Front half of a robot's right leg, with thigh, knee and foot. Seam y = 0, front negative; z from the floor; x is the distance from the robot's middle plane.

Rear half: 2.9 mm screws arrive from behind at (33, -9, 95) and (42, -15, 37). Hip: the leg turns on the x axis at z 95 in a 17 mm hole in the body's side wall, which is 1.5 mm thick with its face at x 13.75. The body too is split at y = 0, and its halves clamp what turns in that hole and in a second 17 mm one, in a rib 10.5 mm in from the face. You may reach 12 mm in. Above, the waist starts at z 120.5, and the leg must swing 75° forward. It may not pull out at 70 N.

Under the foot a wheel tray, centred on x 44, 25 mm wide at its front end and 26.1 at the seam, fills a slot to y = -50.3; its flange, 29 wide, lies inside from z 4. The front wheel's 4 mm axle, 26 long, lies loose in it at y = -41, z 9. Your part holds the axle down against 19 N. Below z 80, keep 5 mm from the middle plane.

Volume: 40,000 a year.

Tray and wheel have no fastener, so the closed leg has to trap them. The slot's edge lies under the tray's flange. Two ribs, at x 32.6 and 55.4, come down onto the axle's stubs beside the roller and carry the load straight into the shell.

PP, injection moulded and drawn to the front, gives a tough 1.5 mm shell.

- **Hip:** half of a closed 17 mm journal stands out of the thigh. Its half flange, 22 mm across, sits behind the body's wall and overlaps the hole's edge by 2.5 mm. The thigh starts 0.3 mm off the body and its top stays at z 117, under the waist. As the leg swings forward, the thigh's front, up to 25.3 mm from the axis, comes up to z 120.3 and clears the waist by only 0.2 mm.
- **Seam:** a 1.3 mm lip locates the rear half, and two 5.8 mm bosses with 2.4 mm pilots take its screws. The wall is thinned at their roots against sink.
- **Foot:** welt, toe cap, strap and studs stand proud. They are hollowed from behind, which keeps the wall even.

The part in CadQuery (millimetres):

```python
"""Right leg front. It is built as the left leg, at +x, and mirrored at the end, so the finished part lies at -x."""

import cadquery as cq
import math

WALL = 1.5  # of all shells
DRAFT, RIB_DRAFT = 1, 0.55
SLOPE, RIB_SLOPE = math.tan(math.radians(DRAFT)), math.tan(math.radians(RIB_DRAFT))
GAP = 0.3  # between mouldings that move on each other
RIB = 0.75  # at its free edge
ROOT_WALL, ROOT_RING = 1.1, 1.2  # against sink, the wall is thinned under a front boss and in a ring round it
LIP_H, LIP_T = 1.3, 0.72  # round the seam of each front shell
HIP_Z = 95
JOURNAL_D = 17
JOURNAL_L = 12
FLANGE_D = 22
FLANGE_T = 1.8
BOSS_D, PILOT_D = 5.8, 2.4
LEG_SCREWS = [(33, -9, HIP_Z), (42, -15, 37)]
PELVIS_W = 27.5
FOOT_X, KNEE_X, SOLE_Z = 44, 40, 1.2
THIGH = [(PELVIS_W / 2 + GAP, 81, 108, 14, 14, 2), (15.5, 76.5, 111.5, 20, 18.5, 2.1), (20, 73, 115.5, 24.3, 21, 2.2), (28, 73, 117, 25.2, 21.5, 2.2), (39, 75, 116, 24.8, 21, 2.2),
         (46, 76.5, 112.5, 22.8, 19.3, 2.2), (50.8, 78.5, 107, 18.5, 16, 2.2), (52.6, 82.5, 101.5, 12.5, 11.5, 2.1)]  # along x
HIP_CAP, HIP_CAP_PROUD = (47.5, 62, 83.5, 104.5, 5), 0.5
KNEE = [(43.2, 21, 62.5, 30, 17.8, 2.8), (45.5, 17.2, 66.7, 35.3, 22.2, 2.8), (50, 16, 66.5, 36.5, 23, 2.8), (58, 15.2, 64.3, 35.3, 22.8, 2.8),
        (70, 15, 59, 30.3, 21, 2.8), (80, 15.8, 52.3, 23, 17, 2.8), (88, 19, 46, 15, 12, 2.6)]  # along z
KNEE_PANEL_Y, KNEE_PANEL_Z, KNEE_PANEL_DEEP = -11, 58, 1.8
KNEE_NOTCH = [(-8, 53, 2), (8, 53, 2), (14, 61.5, 1), (-14, 61.5, 1)]
KNEE_TAB = [(-4.5, 50, 2), (4.5, 50, 2), (8, 64, 3), (-8, 64, 3)]
SHIN = [(14, 18, 69, 33, 20.5, 3), (30, 18, 67.3, 32.8, 20.3, 3), (44, 18.5, 65, 32, 19.7, 2.9), (52, 20.5, 61, 29, 18, 2.9)]  # along z
FOOT = [(SOLE_Z + 0.3, 13, 75.6, 57.5, 26, 2.55, 2), (10, 13.5, 75, 57, 25.5, 2.55, 2), (17, 14.5, 73.6, 54.5, 23.5, 2.55, 2), (24, 16, 71.2, 48.5, 19.5, 2.5, 2.1),
        (30, 18.7, 67.8, 39.5, 16, 2.4, 2.1), (34, 23, 62, 27, 12, 2.2, 2.1)]  # along z
WELT = [(SOLE_Z, 12.2, 76.4, 58.2, 26.8, 2.55, 2), (3.2, 11.3, 77.3, 59.2, 27.7, 2.55, 2), (10, 11.7, 76.8, 59, 27.3, 2.55, 2), (21, 13.5, 74.8, 56.3, 24.5, 2.55, 2)]  # along z
WELT_Z = 10.2
TOE_CAP_HALF = [(25.3, WELT_Z, 4), (19.3, 17.7, 4)]
STRAP_W, STRAP_PROUD = 18, 1.8
STUD_Z, STUD_R, STUD_H, STUDS = 9, 5.5, 1.8, [(-12, -56.9, -22), (0, -59, 0), (12, -56.9, 22)]  # x from the foot's middle, y, degrees turned outward
WHEEL_D = 18
AXLE_D = 4
WHEEL_YS = (-41, 4)
SOLE_W = 25
SOLE_END = 9.3
SOLE_FLANGE_Z = 4


def running(lengths):
    """The running total of some lengths, from 0."""
    run = [0]
    for length in lengths:
        run.append(run[-1] + length)
    return run


def span(run, s):
    """How many entries of a running total lie at or before s."""
    return sum(r <= s for r in run)


def smooth(rows, count):
    """So many rows at even steps, on curves that pass through the given ones."""
    steps = [math.hypot(b[0] - a[0], max(abs(v - u) for u, v in zip(a[1:4], b[1:4]))) for a, b in zip(rows, rows[1:])]
    rates = [[(v - u) / h for u, v in zip(a, b)] for a, b, h in zip(rows, rows[1:], steps)]

    def blend(p, q, g, h):
        v = (p * h + q * g) / (g + h)
        return math.copysign(min(abs(v), 2.5 * abs(p), 2.5 * abs(q)), v)

    slopes = [rates[0], *([blend(p, q, g, h) for p, q in zip(a, b)] for a, b, g, h in zip(rates, rates[1:], steps, steps[1:])), rates[-1]]
    run, out = running(steps), []
    for i in range(count):
        s = run[-1] * i / (count - 1)
        k = min(span(run, s), len(steps)) - 1
        t, h = (s - run[k]) / steps[k], steps[k]
        out.append([(1 + 2 * t) * (1 - t) ** 2 * a + t * (1 - t) ** 2 * h * p + t * t * (3 - 2 * t) * b + t * t * (t - 1) * h * q
                    for a, b, p, q in zip(rows[k], rows[k + 1], slopes[k], slopes[k + 1])])
    return out


def rolled(rows, inset, ends):
    """The rows that a ball of radius inset leaves as it rolls inside the given ones (outside, if negative), cut short by ends."""
    fine, out, way = smooth(rows, 900), [], math.copysign(1, inset)
    first, last = rows[0][0] + ends, rows[-1][0] - ends
    for k in range(31):
        s = first + (last - first) * (1 - math.cos(math.pi * k / 30)) / 2
        near = [(r, math.sqrt(inset ** 2 - (r[0] - s) ** 2)) for r in fine if abs(r[0] - s) < abs(inset)]
        edges = [sign * way * min(sign * way * r[i] - lift for r, lift in near) for i, sign in ((1, -1), (2, 1), (3, 1))]
        out.append([s, *edges, max(near, key=lambda pair: pair[1])[0][4]])
    return out


def section(row, along, past, tilt):
    """Half a superellipse in front of the seam; it leans in by the draft and starts a little past the seam."""
    station, low, high, depth, power = row
    half, depth, lean = (high - low) / 2, depth + past, 1.3 * SLOPE

    def point(across, out):
        across, out = (low + high) / 2 + across, out - past
        return cq.Vector(across, -out, station + tilt * out) if along == "z" else cq.Vector(station + tilt * out, -out, across)

    turns = [k * math.pi / 400 for k in range(401)]
    rise = [depth * math.sin(t) ** (2 / power) if 0 < k < 400 else 0 for k, t in enumerate(turns)]
    fine = [point((half - lean * (r - past)) * math.copysign(abs(math.cos(t)) ** (2 / power), math.cos(t)), r) for t, r in zip(turns, rise)]
    run = running((b - a).Length for a, b in zip(fine, fine[1:]))
    points = [fine[0]]
    for k in range(1, 12):
        s = run[-1] * k / 12
        i = span(run, s) - 1
        points.append(fine[i] + (fine[i + 1] - fine[i]) * ((s - run[i]) / (run[i + 1] - run[i])))
    points.append(fine[-1])
    ways = [(point(-lean, way) - point(0, 0)).normalized() * (run[-1] / 12) for way in (1, -1)]
    curve = cq.Edge.makeSpline(points, tangents=ways, parameters=list(range(13)), scale=False)
    return cq.Wire.assembleEdges([curve, cq.Edge.makeLine(points[-1], points[0])])


def sculpt(rows, along, inset=0, past=0.5):
    """The front half of a smooth body, lofted through its rows; its flat ends have draft too."""
    middle, reach = (rows[0][0] + rows[-1][0]) / 2, (rows[-1][0] - rows[0][0]) / 2
    rows = [(*r[:4], r[5]) for r in rows]
    rows = smooth(rolled(rows, inset, max(inset, 0)) if inset else rows, 15)
    return cq.Workplane(obj=cq.Solid.makeLoft([section(r, along, past + 0.11 * inset, 0.7 * SLOPE * (middle - r[0]) / reach) for r in rows]))


def outline(corners, inset=0):
    """A closed wire through corners (u, v, radius), drawn in by inset all round."""
    points = [cq.Vector(*c[:2]) for c in corners]
    hand = math.copysign(1, sum(a.cross(b).z for a, b in zip(points, points[1:] + points[:1])))
    bends = []
    for before, at, after, corner in zip(points[-1:] + points, points, points[1:] + points[:1], corners):
        into, out = (at - before).normalized(), (after - at).normalized()
        turn = math.atan2(into.cross(out).z, into.dot(out))
        at = at + cq.Vector(0, 0, hand).cross(into + out).normalized() * (inset / math.cos(turn / 2))
        radius = max(corner[2] - inset * math.copysign(1, turn * hand), 0.3) if corner[2] else 0
        leg = radius * abs(math.tan(turn / 2))
        bends.append((at - into * leg, at + (out - into).normalized() * (radius * (1 / math.cos(turn / 2) - 1)), at + out * leg))
    edges = []
    for bend, following, corner in zip(bends, bends[1:] + bends[:1], corners):
        if corner[2]:
            edges.append(cq.Edge.makeThreePointArc(*bend))
        edges.append(cq.Edge.makeLine(bend[2], following[0]))
    return cq.Wire.assembleEdges(edges)


def level(axis, at):
    """The place of a sketch square to an axis: (y, z) on x, (x, z) on y, (x, y) on z."""
    name, origin = {"x": ("YZ", (at, 0, 0)), "y": ("XZ", (0, at, 0)), "z": ("XY", (0, 0, at))}[axis]
    return cq.Location(cq.Plane.named(name, origin))


def drafted(corners, axis, start, end, inset=0, draft=DRAFT):
    """An outline drawn along an axis from start, where it has its size, to end, where the draft has made it smaller."""
    narrowing = abs(end - start) * math.tan(math.radians(draft))
    wires = [outline(corners, inset).moved(level(axis, start)), outline(corners, inset + narrowing).moved(level(axis, end))]
    return cq.Workplane(obj=cq.Solid.makeLoft(wires, True))


def turned(corners, axis="y", at=(0, 0, 0)):
    """A profile of (radius, station, corner radius), turned about an axis, x or y, through at."""
    profile = outline([(*c, 0)[:3] for c in corners])
    body = cq.Workplane("XY").add(profile).toPending().revolve(360, (0, 0, 0), (0, 1, 0)).rotate((0, 0, 0), (0, 1, 0), 127)
    if axis == "x":
        body = body.rotate((0, 0, 0), (0, 0, 1), -90)
    return body.translate(at)


def frame(u0, u1, v0, v1, radius=0):
    return [(u0, v0, radius), (u1, v0, radius), (u1, v1, radius), (u0, v1, radius)]


def flipped(corners):
    return [(-u, v, radius) for u, v, radius in corners[::-1]]


def moved(corners, du, dv):
    return [(u + du, v + dv, radius) for u, v, radius in corners]


def both_sides(corners):
    return corners + flipped(corners)


def relief(skin, stencil, radius):
    """What a stencil leaves of a skin, with its edge on that skin rounded."""
    face = max(skin.faces("%BSPLINE").vals(), key=lambda f: f.Area())
    borders = skin.edges().vals()

    def on_face(edge):
        middle = cq.Vertex.makeVertex(*edge.positionAt(0.5).toTuple())
        return middle.distance(face) < 0.01 and all(middle.distance(b) > 0.01 for b in borders)

    return skin.intersect(stencil).edges().filter(on_face).fillet(radius)


# All that lies on the other half's side of the seam
past_seam = cq.Workplane("XY").box(400, 100, 500, centered=False).translate((-200, 0, -50))


def boss(at, d=BOSS_D, pilot=PILOT_D):
    """A tube from its top at `at` to the front wall, with a lead-in for its screw."""
    taper = 40 * RIB_SLOPE
    return turned([(pilot / 2 - taper, -40), (pilot / 2, -0.4), (pilot / 2 + 0.3, 0), (d / 2, 0), (d / 2 + taper, -40)], "y", at)


def root_relief(at, d=BOSS_D):
    r = d / 2 + ROOT_RING
    return turned([(0, -18), (r, -18), (r - 42 * RIB_SLOPE, -60), (0, -60)], "y", (at[0], 0, at[2]))


def leg_skin(inset=0):
    """The outside of the front half of the left leg without its low relief, or the face that lies inset under it."""
    # the sunk panel over the knee
    panel = [(KNEE_PANEL_Y, 95, 0), (KNEE_PANEL_Y, KNEE_PANEL_Z + 0.5, 5), (-50, KNEE_PANEL_Z - 1.5, 0), (-50, 95, 0)]
    recess = drafted(panel, "x", 0, 80, -inset, 0).union(drafted(moved(KNEE_NOTCH, KNEE_X, 0), "y", -20, -45, 0.3 - inset, -3))
    longer = [(KNEE[0][0] - 3, *KNEE[0][1:]), *KNEE[1:-1], (KNEE[-1][0] + 3, *KNEE[-1][1:])]
    return (
        sculpt(KNEE, "z", inset)
        .cut(recess.cut(sculpt(longer, "z", inset + KNEE_PANEL_DEEP)))
        .union(sculpt(THIGH, "x", inset, 0.8))
        .union(sculpt(SHIN, "z", inset, 1.1))
        .union(sculpt(FOOT, "z", inset, 1.4))
        .cut(past_seam)
    )


def welt_stencil(inset=0):
    welt = both_sides([(45, -5, 0), (45, WELT_Z, 0), *TOE_CAP_HALF])
    return drafted(moved(welt, FOOT_X, 0), "y", 3, -65, inset)


def strap_stencil(inset=0):
    return drafted(frame(FOOT_X - STRAP_W / 2, FOOT_X + STRAP_W / 2, 12, 40), "y", -29, -65, inset - 0.5, 2)


def studs(inset=0):
    return [
        cq.Workplane("XY").sphere(STUD_R - inset).translate((0, STUD_R - STUD_H, 0)).rotate((0, 0, 0), (0, 0, 1), turn).translate((FOOT_X + x, y, STUD_Z))
        for x, y, turn in STUDS
    ]


def leg_relief():
    """Hip cap, welt, toe cap with its studs, the strap and the knee's tab."""
    return [
        relief(sculpt(THIGH, "x", -HIP_CAP_PROUD, 1.1).translate((0.7, 0, 0)), drafted(frame(*HIP_CAP), "y", 3, -30, -0.3, 2), 0.6),
        relief(sculpt(WELT, "z", 0, 0.8), welt_stencil(), 1),
        relief(sculpt(FOOT, "z", -STRAP_PROUD), strap_stencil(), 1.2),
        relief(sculpt(KNEE, "z", -0.4), drafted(moved(KNEE_TAB, KNEE_X, 0), "y", -22, -45, -0.5, 3), 1),
        *studs(),
    ]


def leg_hollows():
    """The room behind welt, toe cap, strap and studs, which keeps the wall even."""
    above_sole = [(SOLE_Z + 0.8, *WELT[1][1:]), *WELT[2:]]
    return [
        sculpt(above_sole, "z", WALL, 2).intersect(welt_stencil(WALL)),
        sculpt(FOOT, "z", WALL - STRAP_PROUD).intersect(strap_stencil(WALL)),
        *studs(WALL),
    ]


def sole_outline():
    """Widest at the seam, so that its slot has draft in both halves of the leg."""
    half = SOLE_W / 2
    return both_sides([(half, WHEEL_YS[0] - SOLE_END, 2), (half + 0.55, 0, 0), (half + 0.3, WHEEL_YS[1] + SOLE_END, 2)])


def sole_slot():
    return drafted(moved(sole_outline(), FOOT_X, 0), "z", 0, SOLE_FLANGE_Z + 0.5, -0.1, 0)


def journal(axis, face, at=(0, 0, 0)):
    """The hip's: a closed tube that enters the body at face, with a flange behind the wall."""
    r, top, end = JOURNAL_D / 2, face - WALL - 0.35, face - JOURNAL_L
    return turned([(0, end), (1, end), (r, end + 0.15, 0.5), (r, top - FLANGE_T), (FLANGE_D / 2, top - FLANGE_T + 0.1, 0.4), (FLANGE_D / 2, top - 0.1, 0.4), (r, top),
                   (r, face + WALL), (0, face + WALL)], axis, at)


def journal_bore(axis, face, at=(0, 0, 0)):
    r, floor = JOURNAL_D / 2 - WALL, face - JOURNAL_L + WALL
    return turned([(0, floor), (1, floor), (r, floor + 0.15), (r, face + 4), (0, face + 4)], axis, at)


def leg_front():
    """The front half of the left leg, with half of the hip's journal, and ribs that bear on a wheel's axle."""
    room, lip_skin, root_skin = leg_skin(WALL), leg_skin(WALL - LIP_T), leg_skin(ROOT_WALL)
    bearing, hip = (WHEEL_D + AXLE_D) / 2 - 0.02, ("x", PELVIS_W / 2, (0, 0, HIP_Z))
    ribs = [drafted(frame(x - RIB / 2, x + RIB / 2, bearing, 36), "y", WHEEL_YS[0] + 5, -62, draft=-RIB_DRAFT)
            for x in (FOOT_X - SOLE_W / 2 + 1.1, FOOT_X + SOLE_W / 2 - 1.1)]

    leg = leg_skin()
    for pad in leg_relief():
        leg = leg.union(pad)
    leg = leg.union(journal(*hip)).cut(past_seam).cut(room)

    # the lip round the seam
    outer, inner = (skin.faces(">Y").val().outerWire() for skin in (lip_skin, room))
    leg = leg.union(cq.Workplane(obj=cq.Solid.extrudeLinear(outer, [inner], cq.Vector(0, LIP_H, 0))))

    for hollow in leg_hollows():
        for rib in ribs:
            hollow = hollow.cut(rib)
        leg = leg.cut(hollow)
    leg = leg.cut(journal_bore(*hip)).cut(sole_slot())

    for at in LEG_SCREWS:
        leg = leg.cut(root_relief(at).intersect(root_skin))
    for fitting in [*ribs, *(boss(at) for at in LEG_SCREWS)]:
        leg = leg.union(fitting.intersect(lip_skin))
    return leg


result = leg_front().mirror("YZ")
```
